Each robot has three places where a servo's horn, or the idler opposite it, turns a plastic part through a ball bearing. One shaft piece should serve all three, so nine are needed a year. Distances are from the horn's face.

- Horn: 20 mm across, four M3 threads on a 14 mm circle. The head of its centre screw is 5.5 mm across and stands 0.5 proud.
- Bearing: bore 20 mm, 4 wide, from 2.3 to 6.3. Its inner ring is 22.2 mm outside, and the shaft must sit tight in it and locate it endways.
- Driven part: a round recess 22.4 mm across, whose floor is at 8. The M3 screws come through it into the horn.
- Load: 250 N radial on the bearing, and 1.9 N m of torque.

A tight fit in a ball bearing needs a diameter held to hundredths of a millimetre, which points to the lathe. The piece is turned from 6061 aluminium. Bearing seat, shoulder and horn face come from one chucking, so they run true to each other.

The seat is 20.01 mm across, a light press fit, and 6.3 mm long. There it meets a shoulder of 22 mm, which stops the bearing and stays within its inner ring. The shoulder runs on to the full length of 8 mm and drops into the driven part's recess, which it centres.

Four 3.4 mm holes let the M3 screws clamp driven part, trunnion and horn together. At stall each screw's share is 1.9 / 0.007 / 4 = 68 N, which the clamping friction takes. A 6.2 mm hole through the middle clears the horn's centre screw. Chamfers of 0.3 mm help the bearing on.

CAD program (OpenSCAD, mm):

```openscad
// Trunnion.

$fn = 96;

CLEAR = 3.4; // M3
SHAFT_PRESS = 0.01;
HORN_PCD = 14;
HORN_SCREW_ROOM = 6.2;
NECK_BEARING = [20, 27, 4];
TRUNNION_L = 8;
TRUNNION_SEAT = 6.3;
TRUNNION_D = 22;
DIAGONALS = [45, 135, 225, 315];
eps = 0.01;

module hole(d) {
    translate([0, 0, -eps])
        cylinder(d = d, h = TRUNNION_L + 2 * eps);
}

// From the horn's face outward.
module trunnion_profile() {
    bore = NECK_BEARING[0] + SHAFT_PRESS;
    edge = 0.3;
    polygon([
        [0, TRUNNION_L],
        [0, 0],
        [bore / 2 - edge, 0],
        [bore / 2, edge],
        [bore / 2, TRUNNION_SEAT],
        [TRUNNION_D / 2, TRUNNION_SEAT],
        [TRUNNION_D / 2, TRUNNION_L - edge],
        [TRUNNION_D / 2 - edge, TRUNNION_L]
    ]);
}

difference() {
    rotate_extrude() trunnion_profile();
    hole(HORN_SCREW_ROOM);
    for (a = DIAGONALS)
        rotate([0, 0, a])
            translate([HORN_PCD / 2, 0, 0])
                hole(CLEAR);
}
```
